This plate is the top skin of a drone's hub box and the floor for its electronics. Datum: hub centre, x along one arm, arms every 60°.
- Arm blocks below: four M4 each, 207 and 219 mm out along the arm, 26 mm either side of its line.
- Twelve M5 pillars: (±72, 178), repeated every 60°.
- Above: deck on M3 at (±78, ±24); canopy posts on M3 at radius 204, at 30, 150, 210 and 330°; mast on M4 at (0, 100).
- A 130 × 180 mm circuit board below, its corners cut by 8 mm, centred at (0, −15), must lift out with the plate in place.
- Fingers must reach each arm's leads about 160 mm out.
- Each arm pushes inwards with up to 1,000 N in the plate's plane.
- The canopy leaves 423 mm across flats and 464 across corners.
- Farm spray, outdoors. The shop cuts sheet metal but no laminate. 200 a year.

The load lies in the plane, so a flat sheet does the job and the box depth gives the stiffness. I use 1.52 mm 6061-T6, laser cut and anodised against the spray. With 1,000 N shared by four M4 screws, each hole bears 250 / (4 × 1.52) = 41 MPa.

The outline is a hexagon 419 mm across flats, with its corners cut at 225 mm radius. That leaves 3.7 mm of metal outside the outermost screw holes and stays inside the canopy.

The hatch is 136 × 186 mm, 3 mm clear of the board all round, with 12 mm corner radii. It stops 10 mm short of the deck's screw centres. Six 48 mm windows at 160 mm radius open over the arm leads. All holes are plain clearance holes, so the plate comes off the laser complete, with no bends or threads.

The model, in CadQuery:

```python
"""Upper plate."""

from math import cos, radians, sin
import cadquery as cq

ARM_ANGLES = (0, 60, 120, 180, 240, 300)
PLATE_T = 1.52
HUB_FLATS = 209.5
HUB_CORNERS = 225
HATCH = (136, 186, 12)  # the board lifts out here: width, length, corner
WINDOW_D, WINDOW_R = 48, 160  # over each arm's leads
BOARD_Y = -15
DECK_HOLES = [(x, y) for x in (-78, 78) for y in (-24, 24)]
MAST_AT = (0, 100)
CANOPY_POST_R = 204
CANOPY_POST_ANGLES = (30, 150, 210, 330)
ROOT_R = 227
ROOT_HOLES = [(x, y) for x in (-20, -8) for y in (-26, 26)]
LEG_Y = 178
SADDLE_X = 72
CLEAR = {3: 3.4, 4: 4.5, 5: 5.5}


def polar(r, angle):
    return r * cos(radians(angle)), r * sin(radians(angle))


def turned(x, y, angle):
    c, s = polar(1, angle)
    return x * c - y * s, x * s + y * c


def hexagon(flats, corners):
    """A hexagon with its corners, where the arms are, cut off."""
    half = (flats - corners * cos(radians(30))) / sin(radians(30))
    return [turned(corners, side * half, angle) for angle in ARM_ANGLES for side in (-1, 1)]


ROOT_SCREWS = [turned(ROOT_R + x, y, a) for a in ARM_ANGLES for x, y in ROOT_HOLES]
WEB_ANGLES = (0, 180, 60, 120, 240, 300)  # a pair of M5 pillars along each side of the hexagon
SPACERS = [turned(x, LEG_Y, a) for a in WEB_ANGLES for x in (-SADDLE_X, SADDLE_X)]
CANOPY_POSTS = [polar(CANOPY_POST_R, a) for a in CANOPY_POST_ANGLES]
UPPER_HOLES = {
    CLEAR[3]: CANOPY_POSTS + DECK_HOLES,
    CLEAR[4]: ROOT_SCREWS + [MAST_AT],
    CLEAR[5]: SPACERS,
    WINDOW_D: [polar(WINDOW_R, a) for a in ARM_ANGLES],
}

width, length, corner = HATCH
hatch = (
    cq.Workplane("XY")
    .center(0, BOARD_Y)
    .rect(width, length)
    .extrude(PLATE_T)
    .edges("|Z")
    .fillet(corner)
)

plate = (
    cq.Workplane("XY")
    .polyline(hexagon(HUB_FLATS, HUB_CORNERS))
    .close()
    .extrude(PLATE_T)
    .edges("|Z")
    .fillet(6)
    .cut(hatch)
)
for d, places in UPPER_HOLES.items():
    plate = plate.faces(">Z").workplane(origin=(0, 0, 0)).pushPoints(places).hole(d)

result = plate
```
